Behind a moving machine beam runs a long cable tray. It is fixed at both ends and stiff enough to carry itself; two brackets steady it along its length. Design that bracket. Measure back from the beam's rear face and up from its underside. The beam has M6 threads at heights 95 and 145, one above the other. The tray's flat underside lies at height 250, from 265 to 436 back, with M4 nuts at 305.5 and 395.5.

A travelling cover sweeps past from 4 to 56 behind the beam, with its lower edge at height 200, and must not be touched. Allow 50 N downward at the tray's middle, with the beam accelerating at 0.8 g. Quantity: 400 a year.

The bracket has to duck under the travelling cover and then climb to the tray. A strip of 4.76 mm mild steel, 60 wide, does this with two bends and no welding.

The upright leg lies against the beam and turns back at height 180. From there the strip rises at about 15 degrees to height 250, which keeps it 5 below the cover's lower edge at the tightest place. The last 161 lie level under the tray.

50 N at the tray's middle, about 350 out, gives 17,500 N mm. At 0.8 g the same weight also pushes backward with 40 N at height 250, which is 105 above the upper M6 screw, and adds 4,200. Across that screw's hole the section is (60 − 6.6)·4.76²/6 = 202 mm³, so 21,700 N mm makes about 108 MPa, under half of the 235 at which mild steel yields. The strip is springy upward and downward, which is acceptable only because the tray carries itself. Two 6.6 holes take the M6 screws, and two of 4.5 let the M4 screws in from below.

The part in FreeCAD (millimetres):

```python
"""Tray arm.

Y runs back from the beam's middle, which is 90 ahead of its rear face; Z runs up from the floor, 1020 below the beam's underside.
"""

import math
import FreeCAD as App
import Part
from FreeCAD import Vector


def grid(us, vs):
    return [(u, v) for u in us for v in vs]


def pair(half, middle=0):
    return middle - half, middle + half


STRAP = 4.76
CLEAR = {3: 3.4, 4: 4.5, 5: 5.5, 6: 6.6, 8: 9, 10: 11}  # clearance holes to ISO 273
BEAM_W = 180
SHOULDER_Y = 526  # the tray's rear edge
SHOULDER_Z = 1270
TRAY_Y = (355, SHOULDER_Y)
X_CHAIN_Y = sum(TRAY_Y) / 2
TRAY_ARM_X = pair(400)
TRAY_ARM_Z = (1115, 1165)
TRAY_SCREWS = grid(TRAY_ARM_X, pair(45, X_CHAIN_Y))


def beside(line, gap):
    """The line that runs at a gap to the left of an open line."""
    ways = [(b - a).normalize() for a, b in zip(line, line[1:])]
    lefts = [Vector(0, -way.z, way.y) for way in ways]
    return [at + (a + b) * (gap / (1 + a.dot(b))) for at, a, b in zip(line, lefts[:1] + lefts, lefts + lefts[-1:])]


def folded(line, t, start, end):
    """Sheet bent along a line of (y, z) points, with the metal to its left (to its right if t is negative).
    The inside radius is the gauge rounded up."""
    near = [Vector(start, y, z) for y, z in line]
    far = beside(near, t)
    width = Vector(end - start, 0, 0)
    sheet = Part.Face(Part.makePolygon(near + far[::-1] + near[:1])).extrude(width)
    inside = math.ceil(abs(t))
    for k in range(1, len(near) - 1):
        a, b, c = near[k - 1:k + 2]
        radii = (inside + abs(t), inside) if (b - a).cross(c - b).x * t > 0 else (inside, inside + abs(t))
        for corner, radius in zip((near[k], far[k]), radii):
            middle = corner + width * 0.5
            bend = [e for e in sheet.Edges if e.CenterOfMass.distanceToPoint(middle) < 0.001]
            sheet = sheet.makeFillet(radius, bend)
    return sheet


back = BEAM_W / 2
arm = folded([(back, TRAY_ARM_Z[0] - 15), (back, 1200), (TRAY_Y[0], SHOULDER_Z), (TRAY_Y[1] - 10, SHOULDER_Z)], -STRAP, *pair(30))
holes = [Part.makeCylinder(CLEAR[6] / 2, STRAP, Vector(x, back, z), Vector(0, 1, 0)) for x, z in grid([0], TRAY_ARM_Z)]
holes += [Part.makeCylinder(CLEAR[4] / 2, STRAP, Vector(0, y, SHOULDER_Z - STRAP)) for _, y in TRAY_SCREWS[:2]]

result = arm.cut(holes)
Part.show(result)
```
